A fingerless glove for the healthy hand has a flat palm panel and a flat back panel. Between each two fingers both panels are cut with the same slot: 10 mm wide, 29 mm deep from the finger edge, with a round end. The glove is 15.5 mm thick over both panels. Your part closes the side of the glove along the slot, so that each finger has its own opening.

Take the slot's centre line and its open end as datum. The part is sewn to both panels along the slot's edge. It lies against the skin between the fingers, which press on it whenever the hand makes a fist. There are three slots a glove, which makes 90,000 parts a year.

The skin between the fingers is tender, so the wall should have no seam at the bottom of the slot, where the fingers press. One strip, folded in two, does that; two separate walls would meet exactly there.

The strip follows the slot: two straight legs of 24 mm, joined by a half-round of 5 mm outside radius, which fills the slot's 10 mm and its 29 mm depth. Measured at mid-thickness it is about 61 mm long. Its width is 15.5 mm, the full thickness of the glove, so its edges come level with both panels for sewing.

It is 2 mm foam laminate, which pads the skin and still bends to a 3 mm inside radius. That leaves 6 mm open between the legs. The flat piece is a plain rectangle, die-cut, and it gets its shape when it is sewn in.

CAD program (build123d, mm):

```python
"""Fourchette. The origin is on the slot's centre line, 24 mm in from its open end, where the half-round begins. X points to the open end, and Z from the back panel's outside to the palm."""

from math import hypot
from build123d import *

NEOPRENE = 2
MIRROR_H = 15.5
SLOT_W = 10
SLOT_DEPTH = 29


def point(place, x=0, y=0, z=0):
    return (place * Pos(x, y, z)).position


def way(place, x=0, y=0, z=0):
    return point(place, x, y, z) - place.position


def outline(corners):
    """A face through corners (x, y) or (x, y, radius), anticlockwise."""
    with BuildSketch(mode=Mode.PRIVATE) as sketch:
        Polygon(*[c[:2] for c in corners], align=None)
        for x, y, radius in (c for c in corners if len(c) == 3):
            fillet(sketch.vertices().sort_by_distance((x, y, 0))[0], radius)
    return sketch.sketch.face()


def fold_edge(a, b):
    """The frame on a panel's edge from a to b: x points off the panel, y along the edge."""
    along = (Vector(*b[:2]) - Vector(*a[:2])).normalized()
    return Plane((*a[:2], 0), x_dir=(along.Y, -along.X, 0), z_dir=(0, 0, 1)).location


def fold_turn(angle, radius, thickness):
    """The height of a fold's axis, and the move from its start to its end. A positive angle folds up."""
    height = thickness + radius if angle > 0 else -radius
    return height, Pos(0, 0, height) * Rot(0, -angle, 0) * Pos(0, 0, -height)


def flap(length, width, corner=0):
    """A plain panel beyond a fold."""
    rounded = (corner,) if corner else ()
    return [(0, 0), (length, 0, *rounded), (length, width, *rounded), (0, width)], {}


def cloth(pattern, thickness, place=Location()):
    """Folded cloth. A pattern is (corners, folds); folds maps an edge's first corner to (angle, inside radius, next pattern or None)."""
    with BuildPart(mode=Mode.PRIVATE) as part:
        panels = [(pattern, place)]
        for (corners, folds), at in panels:
            extrude(Plane(at) * outline(corners), thickness, dir=way(at, z=1))
            for k, (angle, radius, beyond) in folds.items():
                a, b = corners[k], corners[(k + 1) % len(corners)]
                edge, width = at * fold_edge(a, b), hypot(b[0] - a[0], b[1] - a[1])
                height, turn = fold_turn(angle, radius, thickness)
                section = Plane(edge * Plane.YZ.location) * outline([(0, 0), (width, 0), (width, thickness), (0, thickness)])
                revolve(section, Axis(point(edge, z=height), way(edge, y=-1 if angle > 0 else 1)), abs(angle))
                if beyond:
                    panels.append((beyond, edge * turn))
    return part.part


def fourchette_pattern():
    # The strip that walls the slot between two fingers.
    leg = flap(SLOT_DEPTH - SLOT_W / 2, MIRROR_H)
    return (leg[0], {3: (180, SLOT_W / 2 - NEOPRENE, leg)}), NEOPRENE, Pos(0, SLOT_W / 2, 0) * Rot(90, 0, 0)


result = cloth(*fourchette_pattern())
```
